The suction fan needs a wheel that raises 2,800 Pa at 2.8 l/s, at 20,000 rpm, clockwise seen from the motor above. Heights are from the glass. It is carried by a knurled brass hub, 6 mm across, from z 23.2 to 32.7. A shroud ring, 70 mm outside and 32 mm inside, will be welded to the blades; its face is at z 22.2, with grooves 0.3 mm deep cut to suit your blades. The housing comes as near as 36.1 mm to the axis. The lid's underside is at z 33.5, with a lip down to z 32.3 that comes as near as 35.3 mm. The lip leaves the outlet's side open. With the finished wheel on its motor, under the lid, the fan must balance to 0.15 g mm in two planes, by removing material from the wheel; the shroud has a rim for the lower plane. Damp air passes through it. One per robot, 150,000 a year.

The blades end at 33.7 mm radius, where the speed is 71 m/s. Air density times its square is 6.0 kPa, so the duty needs a coefficient of 0.47, which nine backward-swept blades should give; a flow test must confirm it.

Glass-filled PBT weighs about 1.53 g/cm³, so at the rim, where the speed is 73 m/s, density times speed squared is 8 MPa. The material carries several times that, even with the pull of blades and shroud added. It is moulded round the knurled hub, which saves a joint.

The back plate is 1.5 mm thick. The blades are 1.25 mm thick, sweep back through 50° and leave a channel 7.8 mm high. They run on 0.3 mm into the shroud's grooves for the weld. There plain ends would only touch the grooves' floors, with no plastic to melt, so each blade's end has a ridge, 0.3 mm high and 0.4 mm wide at its root. It melts in the weld and lets the blade down onto the floor. A tapered collar, 12 mm across at its root, supports the hub.

A ring on the back, 2.5 mm wide and 1 mm high, is there to be milled for balance. It still clears the lid by 1 mm, and the wheel clears the housing by 1.1 mm. The lid lies 2 mm above the back plate, so the ring is milled from the side, where there is no lip, with a disc cutter 1.5 mm thick.

The model, in build123d:

```python
"""Impeller."""

import math
from build123d import *

DRAFT = 1.0
FINE_DRAFT = 0.6
IMPELLER_R = 35.0
EYE_R = 16.0
BLADES = 9
BLADE_Z = (22.2, 30.0)
FAN_HUB_D = 6.0
FAN_HUB_Z = (23.2, 32.7)
BALANCE_RIM = (31.5, 34.0)


def polar(radius, degrees, centre=(0, 0)):
    return centre[0] + radius * math.cos(math.radians(degrees)), centre[1] + radius * math.sin(math.radians(degrees))


def circles(d, spots=((0, 0),)):
    with BuildSketch() as outline:
        with Locations(*spots):
            Circle(d / 2)
    return outline.sketch


def prism(outline, z0, z1, angle=DRAFT):
    """The outline, or a list of them, drawn from z0 to z1 and narrowing by the draft angle on its way."""
    solids = []
    for face in (face for each in (outline if isinstance(outline, list) else [outline]) for face in each.faces()):
        solid = Solid.extrude(Pos(0, 0, z0) * face, (0, 0, z1 - z0))
        sides = [side for side in solid.faces() if abs(side.normal_at().Z) < 0.5]
        solids.append(solid.draft(sides, Plane((0, 0, z0), z_dir=(0, 0, z1 - z0)), angle) if angle else solid)
    return solids


def pad(outline, z0, z1, angle=DRAFT, at=Plane.XY):
    add([at * solid for solid in prism(outline, z0, z1, angle)])


def pocket(outline, z0, z1, angle=DRAFT, at=Plane.XY):
    add([at * solid for solid in prism(outline, z0, z1, angle)], mode=Mode.SUBTRACT)


def boss(spots, d, z0, z1, angle=DRAFT, at=Plane.XY):
    pad(circles(d, spots), z0, z1, angle, at)


def bore(spots, d, z0, z1, angle=0.0, at=Plane.XY):
    pocket(circles(d, spots), z0, z1, angle, at)


def blades(grow=0.0):
    """Swept back for a clockwise turn."""
    with BuildSketch() as blade:
        with BuildLine() as line:
            ThreePointArc(polar(EYE_R + 1.8, 0), polar(25.5, 28), polar(IMPELLER_R - 1.9, 50))
        SlotArc(line.line.edge(), 1.25 + 2 * grow)
    return [Rot(0, 0, 360 * k / BLADES) * blade.sketch for k in range(BLADES)]


def balance_rim():
    """The balancer mills it away on the heavy side."""
    return circles(2 * BALANCE_RIM[1]) - circles(2 * BALANCE_RIM[0])


back, top = BLADE_Z[1] + 1.5, FAN_HUB_Z[1] - 0.2
with BuildPart() as impeller:
    boss([(0, 0)], 2 * IMPELLER_R, BLADE_Z[1], back, 0)
    pad(blades(), BLADE_Z[1], BLADE_Z[0] - 0.3, FINE_DRAFT)
    pad(blades(-0.425), BLADE_Z[0] - 0.3, BLADE_Z[0] - 0.6, 30)  # ridges that melt in the weld
    pad([balance_rim(), circles(2 * FAN_HUB_D)], back, top, 0)
    boss([(0, 0)], 2 * FAN_HUB_D, BLADE_Z[1], FAN_HUB_Z[0] + 1, 6)
    bore([(0, 0)], FAN_HUB_D, *FAN_HUB_Z)

result = impeller.part
```
